The last gear before a servo's output turns freely on a fixed 3 mm pin, between the top of another gear at height 0 and a brass thrust face at 10.3 mm. A 10-tooth pinion (module 0.6, shift +0.4, teeth from 3.9 to 10.2) drives it from 13.2 mm away; opposite, it drives a 32-tooth wheel (module 0.7, shift -0.4, from 0 to 6) at 15.4 mm, whose 9.2 mm shaft goes on upward. It carries 1.3 N m at stall and reverses constantly, in grease. Production is 20,000 a year.

Both mates fix the teeth: 34 for the wheel that is driven, 12 for the pinion that drives. The wheel has to sit above the output wheel, so the pinion is 6.6 long and the wheel's 3.5 of face lies on top. Its tip radius of 10.56 passes the output shaft with about 0.2 to spare.

The pinion's teeth push with up to 1.3 N m / 4.2 mm = 310 N before losses, or 74 N/mm² over face and module. At the roots that is three to four times as much, too much for brass under constant reversal, so the gear is case-hardened steel.

A hob would run into the wheel at the pinion's end, so both are metal injection moulded in one piece. The pinion is smaller than the wheel's root circle, and one mould half forms all teeth and the bore.

The bore is honed to 3.02 over the full 10.1 length, and the top is ground to leave 0.2 of end play in the 10.3 of room: 0.1 at each end when the gear stands midway.

CAD program (FreeCAD, mm):

```python
"""Gear 3. Pinion, and the wheel above it; z = 0 is the pinion's underside, 0.1 above the brief's height 0. With stock: as moulded, with that much to take off bore and top face."""

from math import acos, cos, pi, radians, sin, tan

import FreeCAD as App
import Part
from FreeCAD import Vector

MESH_1 = dict(module=0.3, pinion=12, wheel=72, face=1.5, z=33.2, backlash=0.08)
MESH_3 = dict(module=0.6, pinion=10, wheel=34, face=3.5, z=44.5, backlash=0.06)
MESH_4 = dict(module=0.7, pinion=12, wheel=32, face=6, z=37.8, backlash=0.07)
PRESSURE_ANGLE, SHIFT, PINION_THIN = 20, 0.4, 0.05  # pinions +SHIFT and PINION_THIN modules thin; wheels -SHIFT, with the rest of the backlash
END_PLAY = 0.1
LEAD_IN = 0.3
PINION_1_L = 4.6
PINION_3_Z = MESH_1["z"] + PINION_1_L + END_PLAY
PIN_BORE = 3.02


def seat(d, mouth, floor, lead=LEAD_IN):
    """The room of a round seat on the z axis, with a lead-in at its mouth."""
    lead_in = Part.makeCone(d / 2 + lead * 0.6, d / 2, lead, Vector(0, 0, mouth))
    bore = Part.makeCylinder(d / 2, floor - mouth - lead, Vector(0, 0, mouth + lead))
    return lead_in.fuse(bore)


def pinion_teeth(mesh):
    return mesh["module"], mesh["pinion"], SHIFT, PINION_THIN * mesh["module"]


def wheel_teeth(mesh):
    return mesh["module"], mesh["wheel"], -SHIFT, mesh["backlash"] - PINION_THIN * mesh["module"]


def tip_d(teeth):
    module, count, shift, thin = teeth
    return module * (count + 2 + 2 * shift)


def meshed(count):
    """The turn that puts a gap of a gear on -x, to meet its mate's first tooth."""
    return 180 / count if count % 2 == 0 else 0


def spline(points):
    curve = Part.BSplineCurve()
    curve.interpolate(points)
    return curve.toShape()


def gear_outline(teeth):
    """Involute teeth, the first one on +x."""
    module, count, shift, thin = teeth
    alpha, pitch = radians(PRESSURE_ANGLE), module * count / 2
    base, tip = pitch * cos(alpha), tip_d(teeth) / 2
    root = tip - 2.25 * module
    involute = lambda r: tan(acos(base / r)) - acos(base / r) if r > base else 0
    half = lambda r: (pi / 2 + 2 * shift * tan(alpha) - thin / module) / count + involute(pitch) - involute(r)
    point = lambda r, angle: Vector(r * cos(angle), r * sin(angle), 0)
    radii = [root + (tip - root) * k / 6 for k in range(7)]
    edges = []
    for k in range(count):
        at, gap = 2 * pi * k / count, 2 * pi * (k + 0.5) / count
        edges += [
            spline([point(r, at - half(r)) for r in radii]),
            Part.Arc(point(tip, at - half(tip)), point(tip, at), point(tip, at + half(tip))).toShape(),
            spline([point(r, at + half(r)) for r in reversed(radii)]),
            Part.Arc(point(root, at + half(root)), point(root, gap), point(root, 2 * gap - at - half(root))).toShape(),
        ]
    return Part.Face(Part.Wire(edges))


stock = 0

pinion_l, wheel_l = MESH_3["z"] - PINION_3_Z, MESH_3["face"] + stock

pinion = gear_outline(pinion_teeth(MESH_4)).extrude(Vector(0, 0, pinion_l))
pinion.rotate(Vector(0, 0, 0), Vector(0, 0, 1), meshed(MESH_4["pinion"]))

wheel = gear_outline(wheel_teeth(MESH_3)).extrude(Vector(0, 0, wheel_l))
wheel.rotate(Vector(0, 0, 0), Vector(0, 0, 1), meshed(MESH_3["wheel"]))
wheel.translate(Vector(0, 0, pinion_l))

gear = pinion.fuse(wheel).removeSplitter()
gear = gear.cut(seat(PIN_BORE - 2 * stock, 0, pinion_l + wheel_l, lead=LEAD_IN + stock / 0.6))

result = gear
Part.show(result)
```
